Two upright walls carry the lift of a factory robot on its base plate. Design the wall; 400 a year, left and right. Sizes in mm: x from the robot's centreline, y from mid-length, z from the base plate's top.

- Roof underside at z 309. Its M6 screws come from above at x 155, y ±32 and ±95; a 6 mm dowel at y 0.
- Base plate threads, M6: x 120, y ±110 and ±195.
- Cross parts bear on the inner face at x 135, with M4 screws at y −56 (z 33, 73, 113), y −198 (z 135, 155), and y 62 and 182 (z 182).
- Outside: a motor drive on M4 screws, 122 × 54 pattern, centred y −115, z 162. On the right wall also a brake unit, two M4 screws 112 apart, centred y 115, z 152.
- Bearing seats stand outside from x 144. A tray 266 wide is lowered between the walls.
- Cables cross at several heights.
- Load: 2.3 kN downward.

Bearing seats leave only 4 mm outside the wall, so its foot must turn inward. The tray comes down between the walls, so the head must turn outward. That makes a Z section: 5 mm S355, laser cut, with two bends of 6 mm inside radius and 45 mm flanges.

The foot is 420 mm long to reach its outer screws. The head needs only 230 mm. It takes clinch nuts, because the roof is screwed down from above when nobody can hold a nut. The holes for these nuts begin 4.7 mm from the bend, where 5 mm sheet needs about 10 mm: if they were laser cut to size, bending would pull them oval, and the nuts could turn. So they are laser cut at 6 mm only, and drilled to 8.7 mm after bending, which takes the pulled edge away. The model shows them finished; in the flat pattern for the laser they are 6 mm. Drive and brake unit screw into threads in the 5 mm sheet.

Five 70 × 40 mm windows pass the cables. The weakest level cuts two of them and leaves 90 mm of width: 2,300 / (90 × 5) = 5 MPa of compression. Bending counts for more: if the load comes down at the roof's screws, 17.5 mm beside the wall's middle, it adds 2,300 × 17.5 / (90 × 5² / 6) = 107 MPa, which S355 carries with room to spare.

Every hole is repeated at the mirrored y. Turned half round, the same piece then serves the other side, so the shop makes one part.

The part in build123d (millimetres):

```python
"""Frame web. A Z section: the foot turns inward, the head outward. Its hole pattern is the same at both ends, so it serves both sides.
Here z is measured from the ground: the base plate's top lies at z 33."""

import math
from build123d import *

HALF_L = 380
SHEET, BRACKET = 2, 3  # covers and brackets; both are bent on a radius of one thickness
CLEARANCE, BASE_T = 25, 8
FLOOR = CLEARANCE + BASE_T
TRIM = 342
FRONT_CAMERA_Z = 252
WEB_X, WEB_T, WEB_R, WEB_FLANGE, WEB_FOOT_L, WEB_TOP_L, WEB_NOSE = 140, 5, 6, 45, 210, 115, 245
WEB_IN, WEB_BOLT_OUT, WEB_FOOT_YS, WEB_TOP_YS = WEB_X - WEB_T, 20, (-195, -110, 110, 195), (-95, -32, 32, 95)
BULKHEAD_Y = -37
BULKHEAD_T = 4
BULKHEAD_SCREW_Y = -56
BULKHEAD_SCREW_ZS = (66, 106, 146)
E_TRAY = 235
LEDGE_Y = 122
LEDGE_PITCH = 120
LEDGE_SCREW_Z = 215
SCANNER_SCREW_Y = -198
SCANNER_SCREW_ZS = (168, 188)
WHEEL_SERVO_AT = (-115, 195)
CHOPPER_AT = (115, 185)
EAR = 12
WEB_WINDOW = (70, 40)
WINDOW_R = 10
WEB_WINDOWS = ((48, 292), (-48, 292), (0, 190), (122, 115), (-122, 115))
CLEAR = {2: 2.4, 3: 3.4, 4: 4.5, 5: 5.5, 6: 6.6, 8: 9}  # ISO 273 medium
CLINCH = {3: 4.2, 4: 5.4, 6: 8.7}  # holes for clinch nuts and standoffs
UP = (0, 0, 1)
DOWN = (0, 0, -1)
LEFT = (1, 0, 0)
BEHIND = (0, 1, 0)
CUT, CENTRE = Mode.SUBTRACT, ((0, 0),)


def level(z):
    return Plane.XY.offset(z)


def side(x):
    """Upright at x, looking left; its coordinates are y and z."""
    return Plane.YZ.offset(x)


def front(y):
    """Upright at y, looking ahead; its coordinates are x and z."""
    return Plane.XZ.offset(-y)


def facing(origin, way, up=UP):
    return Plane(origin, x_dir=Vector(up).cross(Vector(way)), z_dir=way)


def both(x, y):
    return [(x, y), (-x, y)]


def four(x, y):
    return [(x, y), (-x, y), (x, -y), (-x, -y)]


def around(centres, spots):
    return [(x + u, y + v) for x, y in centres for u, v in spots]


def mirrored(half):
    """A whole outline from the corners of its +x half."""
    return [*half, *[(-c[0], *c[1:]) for c in reversed(half)]]


def outline(plane, corners):
    """A sketch through corners (u, v), or (u, v, radius) where one is rounded."""
    with BuildSketch(plane) as sketch:
        Polygon(*[c[:2] for c in corners], align=None)
        for corner in corners:
            if len(corner) > 2:
                fillet(sketch.vertices().sort_by_distance((*corner[:2], 0))[0], corner[2])
    return sketch.sketch


def prism(plane, corners, depth, mode=Mode.ADD):
    extrude(outline(plane, corners), depth, dir=plane.z_dir, mode=mode)


def slab(plane, width, height, depth, radius=0, at=CENTRE, mode=Mode.ADD):
    with BuildSketch(plane) as sketch:
        with Locations(*at):
            RectangleRounded(width, height, radius) if radius else Rectangle(width, height)
    extrude(sketch.sketch, depth, dir=plane.z_dir, mode=mode)


def rod(plane, d, depth, at=CENTRE, mode=Mode.ADD):
    with BuildSketch(plane) as sketch:
        with Locations(*at):
            Circle(d / 2)
    extrude(sketch.sketch, depth, dir=plane.z_dir, mode=mode)


def drill(plane, at, d, depth):
    """Holes into the face that plane lies on; a thread is a hole of its major diameter."""
    rod(plane, d, -depth, at, CUT)


def edge(origin, outward, through):
    """The edge of a sheet: y leads off it, z through its thickness, x along it."""
    return facing(origin, through, outward)


def flange(root, span, angle, leaf, t=SHEET, r=None):
    """Bends a leaf off an edge, toward its z if the angle is positive. leaf: a length or an outline. Gives the leaf's plane."""
    r, (a, b) = r or t, span
    hinge = Axis(root.from_local_coords((0, 0, t + r if angle > 0 else -r)), root.x_dir * math.copysign(1, angle))
    section = outline(Plane(root.origin, x_dir=root.x_dir, z_dir=-root.y_dir), [(a, 0), (b, 0), (b, t), (a, t)])
    revolve(section, hinge, abs(angle))
    swung = lambda v: Vector(v).rotate(Axis((0, 0, 0), hinge.direction), abs(angle))
    onward = Plane(hinge.position + swung(root.origin - hinge.position), x_dir=root.x_dir, z_dir=swung(root.z_dir))
    prism(onward, leaf if isinstance(leaf, list) else [(a, 0), (b, 0), (b, leaf), (a, leaf)], t)
    return onward


def eared(length, half, r=3):
    """The outline of a leaf with round outer corners, from -half to half along its bend."""
    return [(-half, 0), (half, 0), (half, length, r), (-half, length, r)]


def on(plane, spots=CENTRE):
    """Places on a plane, with z along its normal."""
    return [Location(plane) * Pos(*spot) for spot in spots]


def each(frames, places):
    return [frame * place for frame in frames for place in places]


def sides(x, spots):
    """Places at (y, z) on the left side and on the right, looking outward."""
    return [Location(facing((way * x, y, z), (way, 0, 0))) for way in (1, -1) for y, z in spots]


QUARTER = Rot(0, 0, 90)
WEB_FEET = [spot for y in WEB_FOOT_YS for spot in both(WEB_X - WEB_BOLT_OUT, y)]
WEB_HEADS = [spot for y in WEB_TOP_YS for spot in both(WEB_IN + WEB_BOLT_OUT, y)]
WEB_DOWELS = both(WEB_IN + WEB_BOLT_OUT, 0)
LEDGE_SCREWS = around([(LEDGE_Y, LEDGE_SCREW_Z)], both(LEDGE_PITCH / 2, 0))
BACKING_Y = SHEET + BRACKET - HALF_L


def ears(size):
    """The screw holes of a cased unit (length, width, height): one in each end, or two on a wide one."""
    return four(size[0] / 2 + EAR / 2, size[1] / 2 - 8) if size[1] > 60 else both(size[0] / 2 + EAR / 2, 0)


ON_TRAY, BEFORE_BULKHEAD, BEHIND_BULKHEAD = level(E_TRAY), front(BULKHEAD_Y - BULKHEAD_T), facing((0, BULKHEAD_Y, 0), BEHIND)
UNITS = {
    "Servo drive": ((110, 70, 32), 7, sides(WEB_X, [WHEEL_SERVO_AT]) + on(BEFORE_BULKHEAD, [(0, 185)])),
    "Contactor": ((48, 40, 45), 3, each(on(BEFORE_BULKHEAD, [(-60, 98), (0, 98), (60, 98)]), [QUARTER])),
    "Brake chopper": ((100, 40, 25), 1, sides(WEB_X, [CHOPPER_AT])[1:]),
    "Bus block": ((160, 24, 22), 11, on(BEHIND_BULKHEAD, [(0, 143)])),
    "Fuse holder": ((48, 30, 22), 2, each(on(ON_TRAY, [(44.5, 298)]), [QUARTER])),
    "Computer": ((140, 110, 42), 7, on(ON_TRAY, [(-22, 172)])),
    "Safety controller": ((126, 60, 45), 21, each(on(ON_TRAY, [(92, 263)]), [QUARTER])),
    "Converter": ((90, 60, 35), 3, on(ON_TRAY, [(-48, 78)])),
    "Brake battery": ((70, 50, 30), 2, on(ON_TRAY, [(58, 78)])),
    "Wireless client": ((60, 50, 28), 3, on(ON_TRAY, [(58, 14)])),
    "Speaker": ((50, 50, 25), 1, on(ON_TRAY, [(-58, 14)])),
    "Front camera": ((30, 16, 14), 1, on(facing((0, BACKING_Y, FRONT_CAMERA_Z), BEHIND))),
}

outside, foot, head = side(WEB_X), FLOOR + WEB_T + WEB_R, TRIM - WEB_T - WEB_R
reach = WEB_FLANGE - WEB_T - WEB_R
frame_screws = [(BULKHEAD_SCREW_Y, z) for z in BULKHEAD_SCREW_ZS] + [(SCANNER_SCREW_Y, z) for z in SCANNER_SCREW_ZS] + LEDGE_SCREWS
with BuildPart() as web:
    prism(side(WEB_IN), mirrored([(WEB_FOOT_L, foot), (WEB_FOOT_L, WEB_NOSE, 10), (WEB_TOP_L, WEB_NOSE + 27, 10), (WEB_TOP_L, head)]), WEB_T)
    flange(edge((WEB_IN, 0, foot), DOWN, LEFT), (-WEB_FOOT_L, WEB_FOOT_L), -90, eared(reach, WEB_FOOT_L, 5), WEB_T, WEB_R)
    flange(edge((WEB_IN, 0, head), UP, LEFT), (-WEB_TOP_L, WEB_TOP_L), 90, eared(reach, WEB_TOP_L, 5), WEB_T, WEB_R)
    slab(outside, *WEB_WINDOW, -WEB_T, WINDOW_R, WEB_WINDOWS, CUT)
    drill(outside, [s for y, z in frame_screws for s in both(y, z)], CLEAR[4], WEB_T)
    drill(outside, around(both(*WHEEL_SERVO_AT), ears(UNITS["Servo drive"][0])) + around(both(*CHOPPER_AT), ears(UNITS["Brake chopper"][0])), 4, WEB_T)
    drill(level(FLOOR + WEB_T), WEB_FEET[::2], CLEAR[6], WEB_T)
    drill(level(TRIM), WEB_HEADS[::2], CLINCH[6], WEB_T)  # near the bend: laser cut at 6, and drilled to this size after bending
    drill(level(TRIM), WEB_DOWELS[:1], CLEAR[6], WEB_T)

result = web.part
```
